The posts of a press frame come in pairs, front and rear. This part ties one pair together and gives bolted-on equipment something to hold: the bracket of an oil tank in one place, an accessory hook in another.

Requirements, from the middle of the gap between the posts:
- The posts' facing sides are 58 mm to the front and to the rear. The part is welded to them.
- The equipment seats on its outer face, which lies 10 mm inside the posts' outer edges.
- Two M8 bolts enter from outside, 25 mm to each side of the middle, and reach up to 12 mm past the outer face. They are tightened to 22 Nm.
- A fitter works from outside only.
- Quantity: 3,000 a year.

Since the fitter can't hold a nut behind it, the part carries the threads itself. A thickness of 8 mm gives an M8 thread 6.4 turns. At 22 Nm a bolt pulls about 14 kN, and over roughly 150 mm² of thread that is 92 MPa in shear, which mild steel holds. The holes go right through, so the bolts never bottom.

The rest is a piece of 40 x 8 flat bar, sawn to 116 mm to fit between the posts. S235 welds easily and comes in this section, so only sawing, drilling and tapping remain. The threads start 29 mm from the ends, clear of the weld seams. They are masked when the frame is coated.

The part in build123d (millimetres):

```python
"""Tapped brace."""

from build123d import *

FRAME_D = 132
POST_T = 8
POST_GAP = FRAME_D - 2 * POST_T
BRACE_H = 40
BOLT_SPAN = 50
ON_FLOOR = (Align.CENTER, Align.CENTER, Align.MIN)
length = POST_GAP
width = BRACE_H
thickness = POST_T
hole = 8
span = BOLT_SPAN
y = 0

with BuildPart() as p:
    Box(length, width, thickness, align=ON_FLOOR)
    if hole:
        with Locations((-span / 2, y), (span / 2, y)):
            Hole(hole / 2)

result = p.part
```
